Two of these parts, 40 a year, carry the padded armrest of a surgeon's console out from an upright plate that moves up and down. Take the plate's front face and the lower fixing as datums. Two M8 screws come through the 10 mm plate from behind, one at the datum and one 62 mm above it, with 15 mm of their length left for this part. The armrest's own bracket, a 10 mm plate, lies flat against the part's outer side and is held by three M6 screws, 160, 184 and 208 mm forward and 7 mm up. The surgeon may lean with 150 N on the pad's front edge, 594 mm forward, and all of it may come on one side.

Seen from the side this is a flat bracket, so I laser cut it from 15 mm 6061-T6 plate and drill and tap it. The thickness comes from the M8 screws: they enter the plate's edge, and 15 mm leaves 3.5 mm of metal at each side of the thread. The threads are 17 mm deep for 15 mm of screw.

The root is 88 mm high, which spreads the two screws and keeps their pull to about 150 × 594 / 75 = 1.2 kN. From there the upper edge sweeps down to a bar 40 mm high. Its weakest place is where that sweep ends, 142 mm forward: the moment is 150 × 452 = 67,800 N mm and the section modulus 4,000 mm³, so 17 MPa. The M6 threads sit at mid-height, where bending is least, and go right through, so no nuts are needed.

The model, in OpenSCAD:

```openscad
// Rest arm. x runs forward and z up: the upright plate's front face is at x = 438, the lower fixing at z = 565, and y = 0 is the middle of the thickness.

$fn = 96;
eps = 0.01;

PITCH = 1.25;  // M8, ISO 261 coarse
TAP_DRILL = 6.8;
CARRIER_X = [428, 438];
REST_ARM_T = 15;
REST_ARM_SIDE = [[438, 552], [660, 552, 5], [660, 592, 5], [560, 592, 80], [470, 640, 20], [438, 640]];
REST_ARM_SCREWS = [for (z = [565, 627]) [CARRIER_X[1], 0, z]];
REST_SCREWS = [for (x = [598, 622, 646]) [x, 0, 572]];

function xy(c) = [c[0], c[1]];
function unit(v) = v / norm(v);

// The arc of radius r that rounds corner p, between unit vectors a and b along its sides.
function arc(p, a, b, r, steps = 24) =
    let (
        half = acos(a * b) / 2,
        centre = p + unit(a + b) * r / sin(half),
        start = p + a * r / tan(half) - centre,
        from = atan2(start[1], start[0]),
        sweep = sign(cross(b, a)) * (180 - 2 * half)
    )
    [for (i = [0:steps]) let (t = from + sweep * i / steps) centre + r * [cos(t), sin(t)]];

// A face through corners [u, v] or [u, v, radius].
module outline(corners) {
    n = len(corners);
    polygon([
        for (k = [0:n - 1])
            let (
                p = xy(corners[k]),
                a = unit(xy(corners[(k + n - 1) % n]) - p),
                b = unit(xy(corners[(k + 1) % n]) - p)
            )
            each len(corners[k]) > 2 ? arc(p, a, b, corners[k][2]) : [p]
    ]);
}

// Blind thread along +x, with the tap drill's run-out below it.
module tapped(m, drill, pitch, depth) {
    rotate([0, 90, 0]) {
        translate([0, 0, -eps])
            cylinder(d = m, h = depth + eps);
        translate([0, 0, -eps])
            cylinder(d = drill, h = depth + 2.5 * pitch + eps);
    }
}

module rest_arm() {
    difference() {
        rotate([90, 0, 0])
            linear_extrude(REST_ARM_T, center = true)
                outline(REST_ARM_SIDE);

        for (p = REST_ARM_SCREWS)
            translate(p)
                tapped(8, TAP_DRILL, PITCH, 17);

        for (p = REST_SCREWS)
            translate(p)
                rotate([90, 0, 0])
                    cylinder(d = 6, h = 2 * REST_ARM_T, center = true);
    }
}

rest_arm();
```
